A steered vehicle wheel, 250 mm across and 70 mm wide, follows a magnetic tape on the floor. This part holds the tape sensor ahead of the tyre. Measured from the wheel's axis and the floor, the carrier has an upright face 74 mm ahead, with two M6 threads 50 mm apart at a height of 263 mm; an overhanging plate starts at 280 mm. The sensor is 165 mm long across the vehicle, 35 mm high and 25 mm thick, weighs 0.25 kg and has two 5 mm screws 56 mm apart at mid-height. Its underside belongs about 30 mm above the floor. Everything turns with the wheel and must stay within 250 mm of the upright steering axis through its centre. Nothing may disturb the tape's field. Yearly need: 80.

The tape's field rules out steel this close to the sensor, so the arm is aluminium, 5052-H32, which folds well. One laser-cut strip, 80 × 4 mm in section, with two bends does the whole job.

The tyre stands 51 mm ahead of the carrier's face. From there the strip runs down to a shelf at 236 to 240 mm, which passes more than 8 mm above the tyre. It goes out to 92 mm and then down to 33 mm above the floor. That leaves 37 mm between tyre and lower leg, and the sensor's outer corners reach 208 mm from the steering axis.

Two 6.6 mm holes at 263 mm meet the carrier's threads, and two 5.5 mm holes at 47 mm hold the sensor, whose underside is then at 29.5 mm. The sensor's screws pass right through it, so they and their nuts must be stainless A4, not zinc-plated steel. The top edge ends at 275 mm, 5 mm below the overhanging plate.

The part in CadQuery (millimetres):

```python
"""Sensor arm. x = 0 bears on the carrier's side, z = 0 is the floor."""

import cadquery as cq

ARM_T, ARM_W, ARM_REACH, ARM_SCREW_Y, ARM_SCREW_Z, ARM_TOP, ARM_KNEE_Z, ARM_LOW_Z = 4, 80, 92, 25, 263, 275, 238, 33
TAPE_Z = 47
TAPE_SCREW_Y = 28
CLEAR = {3: 3.4, 4: 4.5, 5: 5.5, 6: 6.6, 8: 9, 10: 11}


t = ARM_T
knee_under, knee_over = ARM_KNEE_Z - t / 2, ARM_KNEE_Z + t / 2
near = cq.selectors.NearestToPointSelector

arm = (
    cq.Workplane("XZ")
    .polyline([
        (0, ARM_TOP),
        (0, knee_under),
        (t - ARM_REACH, knee_under),
        (t - ARM_REACH, ARM_LOW_Z),
        (-ARM_REACH, ARM_LOW_Z),
        (-ARM_REACH, knee_over),
        (-t, knee_over),
        (-t, ARM_TOP),
    ])
    .close()
    .extrude(ARM_W / 2, both=True)
)

# the inside radius of the bends is one thickness
arm = arm.edges("|Y").edges(near((-t, 0, knee_over)) + near((t - ARM_REACH, 0, knee_under))).fillet(t)
arm = arm.edges("|Y").edges(near((0, 0, knee_under)) + near((-ARM_REACH, 0, knee_over))).fillet(2 * t)

arm = (
    arm.copyWorkplane(cq.Workplane("YZ"))
    .pushPoints([(-ARM_SCREW_Y, ARM_SCREW_Z), (ARM_SCREW_Y, ARM_SCREW_Z)])
    .circle(CLEAR[6] / 2)
    .cutBlind(-ARM_REACH)
    .copyWorkplane(cq.Workplane("YZ"))
    .pushPoints([(-TAPE_SCREW_Y, TAPE_Z), (TAPE_SCREW_Y, TAPE_Z)])
    .circle(CLEAR[5] / 2)
    .cutBlind(-ARM_REACH)
)

result = arm
```
